- Backs the sliding clamp that holds a trailer coupler on its 58.7 mm tow ball.
- Datum: ball centre, with an axis leaning 42° rearward from vertical. "Up" means along that axis.
- The clamp slides up and down the axis. Its flat back, 62 mm wide, runs in a plane 44 mm behind the ball centre. Shut, it reaches from 2 mm below the centre to 58 mm above; open, it is 22 mm higher.
- The ball presses it rearward, square to that plane, with 20 kN at 1.5 mm above the centre.
- The coupler's side walls are 64.2 mm apart.
- The ball enters vertically from below, and not always straight.
- A horizontal tie plate, its top 34 mm below the ball centre measured vertically, not along the axis, ends against the back of this part. Along the axis, its top edge meets that back 5 mm above the centre.
- Greasy, wet and salty; 2,000 a year.

The job is a flat, stiff wall between the coupler's sides, so it is a laser-cut piece of 12 mm S355, welded in. At 63.8 mm wide it drops between the walls with 0.2 mm a side.

It runs from 4 mm below the ball centre to 55 mm above, which backs nearly all of the shut clamp. A straight lower edge would clear the entering ball by less than 1 mm. I cut an arch of 25 mm radius into it, up to 10 mm above the centre, and the ball then has 8 to 10 mm.

At the height of the load the arch is 38 mm wide, so the 62 mm clamp still bears on a leg of 12 mm at each side, close to the welds. If the load spread over the full width above the arch instead, bending would be 20,000 × 64.2/8 over 45 × 12²/6, or 149 MPa.

The model, in OpenSCAD:

```openscad
// Clamp guide.

$fn = 96;

IN = 25.4;
SLIDE_W = 3 * IN;
SHELL = 6;
GUIDE_FACE = -44;
GUIDE_START = -4;
GUIDE_L = 59;
GUIDE_T = 12;
ARCH_TOP = 10;  // the ball enters under the arch
ARCH_R = 25;
FILLET_R = 1.5;

module guide_profile() {
    width = SLIDE_W - 2 * SHELL - 0.4;

    offset(r = FILLET_R)
        offset(delta = -FILLET_R)
            difference() {
                translate([-width / 2, GUIDE_START])
                    square([width, GUIDE_L]);
                translate([0, ARCH_TOP - ARCH_R])
                    circle(r = ARCH_R, $fn = 192);
            }
}

module guide() {
    translate([GUIDE_FACE - GUIDE_T, 0, 0])
        rotate([90, 0, 90])
            linear_extrude(height = GUIDE_T)
                guide_profile();
}

guide();
```
